Closing a 40 × 20 mm servo from below, this part shields the motor's end and the wiring, and anchors the four M2 screws that clamp the whole case. With z from its own underside and x from its middle, the case above starts at z = 11.9 and has a round-ended rebate, 18.5 wide and 1.2 deep, about x = -10 and x = 10.05, with a 9.1 mm wide lug left standing at the -x end; the screws come down at x = ±17.7, y = ±7.7 and end at z = 5.5. Inside are a Ø17 motor at x = 10.05, whose tags reach down to z = 2, a 0.25 mm PET insulator glued to this part's floor, and two bus sockets at x = -5.4, 9.9 wide, from z = 6.3 to 11.2, with 0.6 mm walls and their mouths at y = ±8.5, which open through the long sides; it sees no joint torque, works indoors, and 15,000 are made a year.

The screws need real threads near a thin-walled bay, so the part is milled from 6061-T6, tapped and anodised.

A round-ended bay 17.3 wide clears the motor by 0.15 mm a side and leaves walls of 1.35 mm, and 1.3 mm at the motor's end. The floor is 1.3 mm, which keeps 0.7 mm under the motor's tags: 0.25 mm for the insulator and 0.45 mm of air.

The M2 threads start at z = 10.5, below a clearance hole, so each screw holds 5 mm, or 2.5 diameters. The tapping drill goes on to 3.9 and stays closed at the bottom.

A lip 18.4 wide enters the rebate above with 0.05 mm of play a side. It follows the bay, so it passes inside the screw holes. A 10 mm gap in it takes the lug; turned round, the part won't close. The lip is 1.1 mm high, which leaves 0.1 mm above it in the rebate; at the rebate's full depth of 1.2 mm it would have no clearance, and a slightly high lip would hold the seam open.

The socket windows are notches, 10.2 wide from z = 6.5 up and open at the top, so the same cutter reaches them from above. The case above closes them. The sill covers 0.2 mm of the sockets' lower walls, outside their mouths, and leaves the openings free.

The part in CadQuery (millimetres):

```python
"""Bottom case."""

import cadquery as cq

LENGTH, WIDTH, CORNER_R = 40, 20, 2
SEAM_LOW = 11.9
EDGE_BREAK, SHOULDER_BREAK = 0.3, 0.2
SCREW_X, SCREW_Y = 17.7, 7.7
LIP_H = 1.1  # 0.1 less than the rebate's depth, so the seam closes first
LIP_PLAY = 0.05
LOW_REBATE_W = 18.5  # the lower lip follows the bay, inside the screw holes
LUG_GAP = 10
WINDOW_X, WINDOW_W, WINDOW_SILL = -5.4, 10.2, 6.5
FLOOR_T, BAY_W = 1.3, 17.3
M2, M2_CLEAR, M2_PITCH = 2, 2.2, 0.4
CASE_THREAD_TOP, CASE_THREAD_END = 10.5, 4.7
# gears: module, teeth
FIRST_PINION, HAT_WHEEL = (0.3, 14), (0.3, 45)
THIRD_PINION, OUTPUT_WHEEL = (0.4, 12), (0.4, 44)
OUT_X = -10
CENTRE_X = OUT_X + OUTPUT_WHEEL[0] * (OUTPUT_WHEEL[1] + THIRD_PINION[1]) / 2
FAR_X = CENTRE_X + HAT_WHEEL[0] * (HAT_WHEEL[1] + FIRST_PINION[1]) / 2
UP = (True, True, False)
CASE_SCREWS = [(sx * SCREW_X, sy * SCREW_Y) for sx, sy in ((-1, -1), (1, -1), (1, 1), (-1, 1))]


def level(z):
    return cq.Workplane("XY", origin=(0, 0, z))


def stadium(z, x0, x1, width):
    return level(z).center((x0 + x1) / 2, 0).slot2D(x1 - x0 + width, width)


body = (
    cq.Workplane("XY")
    .box(LENGTH, WIDTH, SEAM_LOW, centered=UP)
    .edges("|Z")
    .fillet(CORNER_R)
    .faces("<Z")
    .edges()
    .chamfer(EDGE_BREAK)
)
# the lip enters the rebate in the case above, with play
lip = (
    stadium(SEAM_LOW, OUT_X, FAR_X, LOW_REBATE_W - 2 * LIP_PLAY)
    .extrude(LIP_H)
    .faces(">Z")
    .edges()
    .chamfer(SHOULDER_BREAK)
)
bay = stadium(FLOOR_T, OUT_X, FAR_X, BAY_W).extrude(SEAM_LOW + LIP_H)

# notches that the middle case closes into windows
windows = level(WINDOW_SILL).center(WINDOW_X, 0).box(WINDOW_W, WIDTH, SEAM_LOW, centered=UP)
# gap for the middle case's lug
lug_gap = level(SEAM_LOW).center(-LENGTH / 2, 0).box(LUG_GAP, LUG_GAP, LIP_H, centered=UP)

result = body.union(lip).cut(bay).cut(windows).cut(lug_gap)
for d, end in ((M2_CLEAR, CASE_THREAD_TOP), (M2, CASE_THREAD_END), (M2 - M2_PITCH, CASE_THREAD_END - 2 * M2_PITCH)):
    result = result.cut(level(end).pushPoints(CASE_SCREWS).circle(d / 2).extrude(SEAM_LOW - end))
```
